Keep water and dirt out of the end of a pivot pin in a prosthetic knee, and let a service technician pull the cover out again by hand tools to reach the thread under it. Taking the link arm's outer face as zero, the pin's flat head, 11 mm across, lies 0.4 mm below it in a round recess of 12 mm diameter and 1 mm depth, with an M4 thread, 6 mm deep, in its middle; another link's cheek sweeps past 0.7 mm above the face. Nothing loads the cover but splashes and fingers, between −10 and +40 °C, and with two in each knee we need 1,200 a year.

The thread that has to be covered can also hold the cover. A disc with a stem does both jobs in one rubber moulding, with no glue and no extra part. EPDM stands weather and stays soft in the cold.

The stem is 4.3 mm thick, so the M4 thread squeezes it and its crests grip the rubber. It is 4 mm long, which leaves air space in the 6 mm thread, and its last millimetre tapers so that it finds the hole.

The disc is 12.3 mm across and 0.8 mm thick. Its lower 0.4 mm is cylindrical and reaches up to the arm's face, and the 12 mm recess squeezes it by 0.15 mm all round. The stem shuts the thread, but a disc that slips in, at 11.9 mm, would leave a gap of 0.05 mm all round, and water would creep through it to the head's edge. Moulded rubber of this size can come out 0.2 mm small, and even then the disc is 0.1 mm wider than the recess. Its edge is tucked in last on one side, so that the air under it gets out, and a pick pushed in beside the soft edge lifts the cap out again. The upper 0.4 mm is bevelled by 1 mm all round, so nothing catches on its edge. The squeeze thickens the disc by 5%, or 0.04 mm, so 0.26 mm remains to the passing cheek.

The part in build123d (millimetres):

```python
"""Stub cap. A bevelled disc; its stem is pushed into the M4 thread in the pin's head, which a puller uses in service.
z = 0 is the top of the pin's head, 0.4 mm below the arm's outer face; z points outward."""

import math
from build123d import *

STUB_CAP_D, STUB_CAP_T, STUB_PROUD, STUB_CAP_STEM = 12, 0.8, 0.4, 4
STUB_PULLER = (4, 6)
LID_SQUEEZE = 0.15


def spun(points, rounds=()):
    """A half section (r, z) for revolving about z; rounds: (r, z, radius) of corners that are blended."""
    face = Face(Wire.make_polygon([(r, 0, z) for r, z in points]))
    for r, z, radius in rounds:
        face = face.fillet_2d(radius, [min(face.vertices(), key=lambda v: math.dist((v.X, v.Z), (r, z)))])
    return face


def revolved(points, rounds=()):
    with BuildPart() as part:
        revolve(spun(points, rounds), Axis.Z)
    return part.part


r, stem = STUB_CAP_D / 2 + LID_SQUEEZE, STUB_PULLER[0] / 2 + LID_SQUEEZE  # the recess squeezes the disc, and the thread the stem

result = revolved([(0, -STUB_CAP_STEM), (stem - 0.5, -STUB_CAP_STEM), (stem, 1 - STUB_CAP_STEM), (stem, 0), (r, 0), (r, STUB_CAP_T - STUB_PROUD), (r - 1, STUB_CAP_T), (0, STUB_CAP_T)])
```
